- Anchors the two supply wires of a small motor, so that movement of the wires does not reach its solder tags.
- Stands on a 2.5 mm aluminium plate with an M2 threaded hole, 15 mm from the motor's axis. The plate's face is the datum.
- The motor's can has a radius of 11.9 mm. Its tags stand 24 mm above the plate.
- Wires: two, 1.2 mm over the insulation, one passing each side. A 2.5 mm wide cable tie holds them.
- The motor swings with the steering, 41° one way and 25° the other, many times in a run. A snagged wire may pull with 10 N.
- The tie must not creep along the post. Two per year.

The wires should be caught below the tags, with a little free length between. I turn a tube from 6061-T6 with a waist for the tie from 10.9 to 13.6 mm above the plate. The waist is 2.7 mm long, so a 2.5 mm tie drops in and its shoulders stop it creeping.

A 2.2 mm bore lets one long M2 screw clamp the post to the plate. At 17.5 mm long, a 20 mm screw leaves 2.5 mm for the plate's thread, its full thickness. The outside is 4.5 mm, which leaves 15 − 11.9 − 2.25 = 0.85 mm to the can. The waist is 3.5 mm, with a wall of 0.65 mm, but it sits high, where bending is small. At the foot, 10 N × 12.25 mm gives about 15 MPa in the tube.

CAD program (CadQuery, mm):

```python
"""Lead post."""

import cadquery as cq

M2_CLEAR = 2.2
LEAD_POST_D = 4.5
LEAD_POST_L = 17.5
WAIST_D = 3.5
TIE_AT = 11
TIE_W = 2.5
TIE_PLAY = 0.1


def tube(bore, d, length, edge=0.2):
    """The half section of a tube with chamfered ends."""
    return [(bore / 2, 0), (d / 2 - edge, 0), (d / 2, edge), (d / 2, length - edge), (d / 2 - edge, length), (bore / 2, length)]


waist = (
    cq.Workplane("XY")
    .workplane(offset=TIE_AT - TIE_PLAY)
    .circle(LEAD_POST_D)
    .circle(WAIST_D / 2)
    .extrude(TIE_W + 2 * TIE_PLAY)
)

post = (
    cq.Workplane("XZ")
    .polyline(tube(M2_CLEAR, LEAD_POST_D, LEAD_POST_L))
    .close()
    .revolve(360, (0, 0, 0), (0, 1, 0))
    .cut(waist)
)

result = post
```
